- A spacer on the idler axle of a rubber track, which is also the running face for a dirt seal.
- Datum: the outer face of a 6205 bearing, whose inner ring is 25 mm in bore and about 33 mm over its shoulder.
- A fork arm's face is 17 mm from the datum. The sleeve keeps this distance.
- The axle's shank is 19.8 mm.
- The seal is 32 × 52 × 7 mm, pressed into the turning hub from 1 to 8 mm. It has two lips and turns at 75 rpm.
- A nut on the axle clamps arm, sleeve and inner ring together with up to 30 kN.
- Wet soil and fertiliser reach the outer lip.
- 320 a year.

Rust under a seal lip wears it out, so the running face has to be stainless. At 75 rpm on 32 mm the lip slides at only 0.13 m/s, and plain 304 will do without hardening.

The outside is 32 mm for the seal, and the length is 17 mm. The bore is 20.25 mm, drilled, with enough play to slide over the 19.8 mm shank. It needs no better fit, as the clamped end faces hold the sleeve.

Those faces carry the clamping force. On the bearing side the inner ring has a 1 mm corner radius, so the sleeve touches it between 27 and 31 mm, about 182 mm². There 30 kN presses with 165 MPa, still below the yield of 304. The outer edges have 0.5 mm chamfers, but these alone don't keep the lips from being cut when the sleeve is pushed in: they bring its end down to 31 mm, and a 32 mm seal wants a lead-in from about 29 mm. So deep a lead-in would leave the inner ring only 27 to 29 mm, about 88 mm², where 30 kN presses with 341 MPa, beyond the yield of 304. So the chamfers stay, and the seal is first slid onto the sleeve over a smooth cone, 28 to 32 mm, that seats on the chamfer; the two then go into the hub together. It is turned from bar and parted off, and the parted end is faced.

CAD program (CadQuery, mm):

```python
"""Idler sleeve."""

import cadquery as cq

LUG_PLATE = 8
DRILL_PLAY = 0.25
ROLLER_BEARING = (20, 47, 14)
ROLLER_SEAT = 39
IDLER_BEARING = (25, 52, 15)
IDLER_SEAL = (32, 52, 7)
IDLER_SEAT = 13
FORK_W = 2 * (ROLLER_SEAT + ROLLER_BEARING[2] - LUG_PLATE)  # between the inner faces of the fork's two arms
IDLER_SLEEVE_L = FORK_W / 2 - IDLER_SEAT - IDLER_BEARING[2]

SLEEVE_BORE = ROLLER_BEARING[0] + DRILL_PLAY
outside = IDLER_SEAL[0]
length = IDLER_SLEEVE_L

result = (
    cq.Workplane("XY")
    .circle(outside / 2)
    .extrude(length)
    .edges("%CIRCLE")
    .chamfer(0.5)
    .faces(">Z")
    .workplane()
    .hole(SLEEVE_BORE)
)
```
